- The turning head of a robot arm has a hatch in its sloping back, through which cables are tied and a gear is greased. This part closes it.
- Datum: the hatch's centre, x up the slope, y across.
- The opening is 68 mm along x and 56 mm along y, with 6 mm corners, in a milled face.
- M4 threads, 10.5 mm deep: x = ±36 at y = ±30, and x = 0 at y = ±34.
- A step in the casting stands at x = 48.
- A rubber gasket, 1.25 mm thick when squeezed, lies between.
- The part is in plain sight and gets knocked; someone may lean on it with 200 N.
- It is opened at each service. 1,500 a year.

The gasket sets the stiffness. On the two short sides the screws are 60 mm apart, and the edge between them has to keep pressing. I use 3.04 mm sheet, which is four times as stiff as 1.9 mm, since stiffness goes with the cube of thickness.

A flat plate of 92 × 80 mm covers the opening by 12 mm all round, enough for screws and gasket, and stays 2 mm from the step. The 18 mm corners run round the corner screws and still leave 4.4 mm of metal outside their 4.5 mm holes.

Leaning on it does little: 200 N in the middle of the 56 mm span gives 200 × 56 / 4 / (68 × 3.04² / 6) = 27 MPa.

The plate is 6061-T6, cut by laser, tumbled and painted. It is symmetrical both ways, so it fits whichever way round it is picked up.

The model, in build123d:

```python
"""Head cover."""

from collections import namedtuple
from math import acos, atan2, cos, degrees, hypot, radians, sin
from build123d import *

NEAR, FAR = -1, 1
SIDES = (NEAR, FAR)
POINT = 0.3  # a drill's point, in diameters
PITCH = {2.5: 0.45, 3: 0.5, 4: 0.7, 5: 0.8, 6: 1, 8: 1.25, 10: 1, 12: 1}  # M10 and M12 are fine
CLEAR = {2.5: 2.9, 3: 3.4, 4: 4.5, 5: 5.5, 6: 6.6}
COVER_SHEET = 3.04
HATCH_L = 92
HATCH_W = 80
HATCH_CORNER = 18


def polar(radius, angle, centre=(0, 0)):
    return centre[0] + radius * cos(radians(angle)), centre[1] + radius * sin(radians(angle))


def level(z, way=1):
    return Plane((0, 0, z), (1, 0, 0), (0, 0, way))


def corners(*points):
    """The circles that round an anticlockwise polygon of (x, y, radius)."""
    circles = []
    for before, (x, y, r), after in zip(points[-1:] + points[:-1], points, points[1:] + points[:1]):
        a, b = (Vector(p[0] - x, p[1] - y).normalized() for p in (before, after))
        centre = Vector(x, y) + (a + b).normalized() * (r / sin(acos(a.dot(b)) / 2))
        circles.append((centre.X, centre.Y, r if b.cross(a).Z > 0 else -r))
    return circles


def oblong(x0, y0, x1, y1, r):
    return corners((x0, y0, r), (x1, y0, r), (x1, y1, r), (x0, y1, r))


def centred(width, height, r):
    return oblong(-width / 2, -height / 2, width / 2, height / 2, r)


def outline(circles, inset=0):
    """The wire of arcs and tangents that runs anticlockwise round the circles."""
    circles = [(x, y, r - inset) for x, y, r in circles]
    if len(circles) == 1:
        return Wire.make_circle(circles[0][2], Plane(circles[0][:2]))
    pairs = list(zip(circles, circles[1:] + circles[:1]))
    normals = [degrees(atan2(b[1] - a[1], b[0] - a[0]) - acos((a[2] - b[2]) / hypot(b[0] - a[0], b[1] - a[1]))) for a, b in pairs]
    edges = []
    for k, (a, b) in enumerate(pairs):
        enter, leave = normals[k - 1], normals[k]
        turn = (leave - enter) % 360 - (360 if a[2] < 0 else 0)
        edges.append(Edge.make_three_point_arc(*(polar(a[2], t, a) for t in (enter, enter + turn / 2, leave))))
        edges.append(Edge.make_line(polar(a[2], leave, a), polar(b[2], leave, b)))
    return Wire(edges)


def spun(points, plane=Plane.XY):
    """A profile of (radius, height), revolved about the plane's normal."""
    return plane * Solid.revolve(Face(Wire.make_polygon([(r, 0, z) for r, z in points])), 360, Axis.Z)


def stairs(start, steps):
    """The profile of (diameter, end) steps that follow each other from a start height."""
    points = []
    for diameter, end in steps:
        points += [(diameter / 2, start), (diameter / 2, end)]
        start = end
    return points


class Holes(namedtuple("Holes", "plane points kind d depth")):
    """Holes that are "drilled", "flat" bottomed, "tapped" or "reamed" to a depth."""

    def pilot(self):
        """The drill's diameter, and the depth of that diameter."""
        if self.kind == "tapped":
            return round(self.d - PITCH[self.d] + 0.001, 2 if self.d < 3 else 1), self.depth + 1.6 * PITCH[self.d]
        return (round(self.d - 0.2, 1), self.depth + 1) if self.kind == "reamed" else (self.d, self.depth)

    def solids(self):
        drill, deep = self.pilot()
        steps = [(self.d, -self.depth)] + [(drill, -deep)] * (drill < self.d)
        hole = spun([(0, 0), *stairs(0, steps), (0, -deep - POINT * drill * (self.kind != "flat"))])
        return [self.plane * Pos(*p[:2]) * hole for p in self.points]


def machine(cuts):
    """Takes the machined features off the part that is being built."""
    for feature in cuts:
        add(feature.solids(), mode=Mode.SUBTRACT, clean=False)


HATCH_SCREWS = [(x, s * y) for x, y in ((-36, 30), (0, 34), (36, 30)) for s in SIDES]
Flat = namedtuple("Flat", "thickness circles windows tapped", defaults=((), ()))


def sheet_threads(flat):
    return [Holes(level(flat.thickness), points, "tapped", screw, flat.thickness + 2.5 * PITCH[screw]) for screw, points in flat.tapped]


def rounds(points, diameter):
    return [[(x, y, diameter / 2)] for x, y in points]


def head_cover():
    return Flat(COVER_SHEET, centred(HATCH_L, HATCH_W, HATCH_CORNER), rounds(HATCH_SCREWS, CLEAR[4]))


flat = head_cover()

with BuildPart() as part:
    with BuildSketch():
        add(Face(outline(flat.circles)))
        add([Face(outline(window)) for window in flat.windows], mode=Mode.SUBTRACT)
    extrude(amount=flat.thickness)
    machine(sheet_threads(flat))

result = part.part
```
